Inside a robot's rear housing, one part carries two battery holders and a circuit board, and anchors the moving cable bundle; x counts rearward from the shoulder axis, z from the four M4 bosses at x −42 and 128, y ±30 that it rests on. The holders, 17 × 58 mm, lie across at x ±20 with screws at y ±15, the board stands on M3 pillars at x 48 and 108, y ±33, and the 16 mm bundle comes straight down at x 141, to be tied at z 97, with air hoses joining it from behind between z 25 and 80. The rear panel's leads rise on either side of the bundle, at y ±26, to be tied at z 70 and 74. A 20 mm way on the shoulder axis must stay open for a tool, and the part goes in from above through an opening of 70 mm radius in front that narrows to 72 mm wide at x 166; 1,500 a year.

Shelf and cable anchor are one piece of 3 mm 5052 sheet, laser cut and bent once, so the bundle's tug goes straight to the four screws.

The deck is 76 mm wide and runs from x −50 to 136, which passes the opening. It has M3 threads for holders and pillars, the 20 mm tool hole between the holders, and a 76 × 48 mm window under the board.

At the rear a post 46 mm wide rises to z 108. Its front face is at x 149, so the 16 mm bundle lies against it. Two slots at z 97, 8 mm either side of the middle, take the cable tie. A window 30 mm wide, from z 24 to 82, lets the hoses through from behind, and the 8 mm bars left beside it take the ties of the rear panel's leads. The bend has a 3 mm inside radius, equal to the sheet.

The model, in CadQuery:

```python
"""Battery tray."""

import cadquery as cq

CLEAR = {3: 3.4, 4: 4.5, 5: 5.5, 6: 6.6, 8: 9}


def grid(xs, ys):
    return [(x, y) for x in xs for y in ys]


def both(v):
    return -v, v


KEY_WAY = 20  # through tray and floor on the J1 axis, to the screw that frees the motor from its wave generator
CONDUIT_X = 141
BUNDLE = 16
TRAY_FRONT = -50
TRAY_WIDTH = 76
TRAY_SHEET = 3
TRAY_Z = 238
TRAY_REAR, TRAY_SCREWS = CONDUIT_X + BUNDLE / 2 + TRAY_SHEET, grid((-42, 128), both(30))
UPSTAND, HOSE_WINDOW, REAR_TIE_Z, TIE_SLOT = (46, 108), (30, 24, 82), 335, (3, 6)  # the tray's tie post: width and height; its window's width, sill and head
ENCODER_BOARD = (74, 68)
ENCODER_BOARD_X = 78
BOARD_INSET = 4
CELL_XS = both(20)
HOLDER_SCREW_Y = 15


def board_holes(size):
    return grid(both(size[0] / 2 - BOARD_INSET), both(size[1] / 2 - BOARD_INSET))


TRAY_SPACERS = [(ENCODER_BOARD_X + y, x) for x, y in board_holes(ENCODER_BOARD)]
HOLDER_SCREWS = grid(CELL_XS, both(HOLDER_SCREW_Y))


def tray_deck():
    """The flat of the tray, with its screw holes, key way and the window under the encoder board."""
    end = TRAY_SCREWS[-1][0] + 8
    window = (
        cq.Workplane("XY")
        .moveTo(ENCODER_BOARD_X, 0)
        .rect(76, 48)
        .extrude(TRAY_SHEET)
        .edges("|Z")
        .fillet(8)
    )
    deck = (
        cq.Workplane("XY")
        .moveTo((TRAY_FRONT + end) / 2, 0)
        .rect(end - TRAY_FRONT, TRAY_WIDTH)
        .extrude(TRAY_SHEET)
        .edges("|Z")
        .fillet(8)
    )
    holes = (CLEAR[4], TRAY_SCREWS), (3, TRAY_SPACERS + HOLDER_SCREWS), (KEY_WAY, [(0, 0)])
    for d, points in holes:
        deck = deck.cut(cq.Workplane("XY").pushPoints(points).circle(d / 2).extrude(TRAY_SHEET))
    return deck.cut(window)


def tie_post():
    """The post to which the arm's bundle and the rear panel's leads are tied, with the bend at its foot."""
    t, (width, sill, head) = TRAY_SHEET, HOSE_WINDOW
    post = (
        cq.Workplane("XZ")
        .moveTo(TRAY_REAR - 2 * t - 12, 0)
        .lineTo(TRAY_REAR - 2 * t, 0)
        .tangentArcPoint((2 * t, 2 * t))
        .lineTo(TRAY_REAR, UPSTAND[1])
        .lineTo(TRAY_REAR - t, UPSTAND[1])
        .lineTo(TRAY_REAR - t, 2 * t)
        .tangentArcPoint((-t, -t))
        .lineTo(TRAY_REAR - 2 * t - 12, t)
        .close()
        .extrude(UPSTAND[0] / 2, both=True)
        .edges("|X and >Z")
        .fillet(6)
    )
    face = cq.Workplane("YZ", origin=(TRAY_REAR - t, 0, 0))
    window = (
        face.moveTo(0, (sill + head) / 2)
        .rect(width, head - sill)
        .extrude(t)
        .edges("|X")
        .fillet(6)
    )
    slots = (
        cq.Workplane("YZ", origin=(TRAY_REAR - t, 0, 0))
        .pushPoints(grid(both(BUNDLE / 2), [REAR_TIE_Z - TRAY_Z]))
        .rect(*TIE_SLOT)
        .extrude(t)
        .edges("|X")
        .fillet(1)
    )
    return post.cut(window).cut(slots)


result = tray_deck().union(tie_post())
```
